Outside the flat steel cheek of a chair's tilt housing, this part holds the fulcrum of the height lever, an 8 mm round rod that comes straight out through an upright slot in the cheek. The slot is 8.8 mm wide and runs from 4 mm above the resting rod's centre to 16.5 mm below it. The fulcrum is a 3 mm spring pin, 14 mm long, lying across the rod's centre 9 mm out from the cheek, and the rod rocks 10.5 degrees on it. A careless heave on the lever pulls the pin upward with about 400 N; 20,000 a year are needed for indoor use.

The pin needs support on both sides of the rod, so the bracket is a small channel open at the top, with the rod between its flanges. It is 13 mm wide in 2 mm sheet. That leaves 9 mm inside, or 0.5 mm on each side of the rod, and lets the 14 mm pin fill both flanges.

The holes sit 11 mm above the base. The rod's underside is then 5 mm clear of the web, while over 9 mm it dips less than 2 mm. Above each hole 3.5 mm of steel remains.

The web stands over the cheek's slot, so only the flanges are welded to the cheek, along their outer faces. Each meets it over 9 mm of flat height, between the bend and the rounded upper corner. The load is small: 400 N at 9 mm is 3.6 N m, and two strips of 2 x 9 mm have a section modulus of 54 mm³, which makes about 67 MPa in the flanges at the weld. Mild steel S235 is ample, and it welds well to the cheek. The bracket is 18 mm long, with the pin halfway, and its upper corners are rounded to 3 mm. It comes from a progressive die, holes included.

The part in CadQuery (millimetres):

```python
"""Lever bracket."""

import cadquery as cq

HOUSING_W = 58
FULCRUM_Y, FULCRUM_D, BRACKET_T, BRACKET_W, BRACKET_L, BRACKET_EYE = 38, 3, 2, 13, 18, 11


def channel(width, t, side, corner=0):
    """A bent channel along x, its web on z = 0 and its flanges up, trimmed to a side outline. A point's third number is its own radius."""
    body = (
        cq.Workplane("XZ", origin=(0, width / 2, 0))
        .polyline([point[:2] for point in side])
        .close()
        .extrude(width)
    )
    for x, z, *own in side:
        if corner and z > 2 * t + corner:
            body = body.edges(cq.selectors.NearestToPointSelector((x, 0, z))).fillet(own[0] if own else corner)

    middle = cq.Workplane("XY", origin=(0, 0, 100))
    inside = middle.box(600, width - 2 * t, 200 - 2 * t).edges("|X").fillet(t)
    profile = middle.box(600, width, 200).edges("|X").fillet(2 * t).cut(inside)
    return body.intersect(profile)


top = BRACKET_EYE + 5
fulcrum = (
    cq.Workplane("XZ", origin=(FULCRUM_Y - HOUSING_W / 2, BRACKET_W, BRACKET_EYE))
    .circle(FULCRUM_D / 2)
    .extrude(2 * BRACKET_W)
)
bracket = channel(
    BRACKET_W, BRACKET_T, [(0, 0), (BRACKET_L, 0), (BRACKET_L, top), (0, top)], 3
).cut(fulcrum)

result = bracket
```
